All of a bench turntable's outside cables plug into one box on its right-hand side. Please design that box.

Datum: the middle of the vertical mounting face, 60 mm above the bench. Four M4 threads lie 15.5 above and below it, 32.5 to each side. The cables arrive through a mouth 32 wide, from 8 below the datum to 10 above. From 17.9 above, a 10 mm radius curves out of the face into a 45 degree overhang that starts at 22.

Three sockets face outward and a fourth faces the rear. Each has a 31 mm square flange, a 22 mm shell reaching 7 behind it, and four M3 screws at 24.6 spacing. Their plugs are 31 across and are screwed on by hand. Keep within 100 either way along the face and 50 out from it.

Indoor use, IP20, 60 a year.

The box is milled from a block of 6061-T6, open at the back, 180 long, 44 high and 38 deep. Milling gives a 6 mm outer wall and 5 mm end walls, thick enough to take the sockets' M3 threads directly, so no loose nuts are needed inside.

The three front sockets stand 65 apart, which leaves 34 mm between plugs for fingers. Behind each is a room 34 by 40, joined by a throat 19 wide. From a socket's tail to the mounting face there are 31 mm in which the wires can turn.

The metal left between the rooms carries the four M4 screws. They pass right through from the front with their heads sunk.

The top edge at the mounting face has a 4 mm chamfer. Without it, that edge would foul the 10 mm radius on the mounting face.

The part in CadQuery (millimetres):

```python
"""Connector box. The origin is the middle of the mounting face; x points up, z out from the face and -y to the rear."""

import cadquery as cq

CLEARANCE = {2: 2.4, 2.5: 2.9, 3: 3.4, 4: 4.5, 5: 5.5, 6: 6.6, 10: 11}
COUNTERBORE = {4: 8, 5: 9.5, 6: 11, 10: 25}
LEAD_IN = 0.5


def corners(x, y):
    return [(x, y), (-x, y), (-x, -y), (x, -y)]


BOX_L = 180
BOX_H = 44
BOX_OUT = 38
BOX_WALL = 6
BOX_ROOM = (34, 40)
BOX_THROAT = 19
BOX_R = 6.5
BOX_SOCKETS = [(0, 65), (0, 0), (0, -65)]
BOX_SCREWS = corners(15.5, 32.5)
BOX_RELIEF = 4
BOX_END = (0, -BOX_L / 2, 17)  # the fourth socket, in the rear wall
SOCKET_D = 22
SOCKET_HOLES = corners(12.3, 12.3)
BOX_FLANGES = [(x + dx, y + dy) for x, y in BOX_SOCKETS for dx, dy in SOCKET_HOLES]

box = (
    cq.Workplane("XY")
    .box(BOX_H, BOX_L, BOX_OUT, centered=(True, True, False))
    .edges("|Z")
    .fillet(2)
    .faces(">Z")
    .edges()
    .chamfer(LEAD_IN)
)

# a chamfer clears the 10 mm radius on the mounting face
relief = (
    cq.Workplane("XZ")
    .polyline([(BOX_H / 2 - BOX_RELIEF, 0), (BOX_H / 2, 0), (BOX_H / 2, BOX_RELIEF)])
    .close()
    .extrude(BOX_L / 2, both=True)
)

throat = cq.Workplane("XY").rect(BOX_THROAT, 2 * BOX_SOCKETS[0][1]).extrude(BOX_OUT - BOX_WALL)
room = (
    cq.Workplane("XY")
    .pushPoints(BOX_SOCKETS)
    .rect(*BOX_ROOM)
    .extrude(BOX_OUT - BOX_WALL)
    .edges("|Z")
    .fillet(BOX_R)
    .union(throat)
)

box = box.cut(relief).cut(room)

# fixing screws, then the sockets' M3 flange holes and openings
box = (
    box.faces(">Z")
    .workplane(origin=(0, 0, BOX_OUT))
    .pushPoints(BOX_SCREWS)
    .cboreHole(CLEARANCE[4], COUNTERBORE[4], 5)
    .faces(">Z")
    .workplane(origin=(0, 0, BOX_OUT))
    .pushPoints(BOX_FLANGES)
    .hole(3, BOX_WALL)
    .faces(">Z")
    .workplane(origin=(0, 0, BOX_OUT))
    .pushPoints(BOX_SOCKETS)
    .hole(SOCKET_D + 1, BOX_WALL)
)

# the same socket in the rear wall
box = (
    box.faces("<Y")
    .workplane(origin=BOX_END)
    .pushPoints(SOCKET_HOLES)
    .hole(3, BOX_WALL)
    .faces("<Y")
    .workplane(origin=BOX_END)
    .hole(SOCKET_D + 1, BOX_WALL)
)

result = box
```
